A walking toy's soles must stay level while its legs swing. Each leg therefore has a second bar inside it, parallel to it, which is this part.

- Upper pivot: a fixed steel rod, 3 mm across. Lower pivot: a moulded ABS peg on the foot, 4 mm across. They are 66 mm apart, the same as hip and ankle.
- It swings about 10° each way, once a second.
- At the foot it runs in a gap 3.6 mm wide. Along the shin, between the two ends, the leg's rear wall comes within 3 mm of the line through the pivots.
- A child leaning on the head puts up to 45 N into it as push, or 60 N as pull.
- Play at the pivots lets the whole robot rock, so it must be small, yet the joints must turn freely without care.
- A year's need is 200,000.

The length between pivots decides whether the sole is level, so it must repeat from piece to piece; a moulding does that. Acetal runs on both the steel rod and the ABS peg.

The link is a flat bar, 3 mm thick, which leaves 0.3 mm on each side in the foot. It is 4.6 mm wide, so its edge stays 0.7 mm clear of the shin's wall. Push is the harder case: a bar of that section, 66 mm long, buckles at about 63 N with a modulus of 2,700 MPa, 1.4 times the load.

At the ends, where there is more room, it widens to eyes of 7.6 mm. The larger bore leaves 10.5 mm² of eye, so a pull of 60 N makes 6 MPa. The bores are 3.15 and 4.1 mm, just enough play to turn freely. Their edges are chamfered by 0.3 mm, which helps the link onto its pivots.

The part in build123d (millimetres):

```python
"""Level link."""

from math import dist
from build123d import *

PIVOT_PLAY = 0.15
ROD_D = 3
HIP = (0, 92)
ANKLE = (0, 26)
LINK_W, LINK_T, LINK_EYE_D, LINK_PEG_D = 4.6, 3, 7.6, 4
length = dist(HIP, ANKLE)
bores = (LINK_PEG_D + 0.1, ROD_D + PIVOT_PLAY)

with BuildPart() as bar:
    with BuildSketch():
        Rectangle(length, LINK_W, align=(Align.MIN, Align.CENTER))
        with Locations((0, 0), (length, 0)):
            Circle(LINK_EYE_D / 2)
        for x, bore in zip((0, length), bores):
            with Locations((x, 0)):
                Circle(bore / 2, mode=Mode.SUBTRACT)
    extrude(amount=LINK_T / 2, both=True)
    chamfer([edge for edge in bar.edges().filter_by(GeomType.CIRCLE) if edge.is_closed], 0.3)

result = bar.part
```
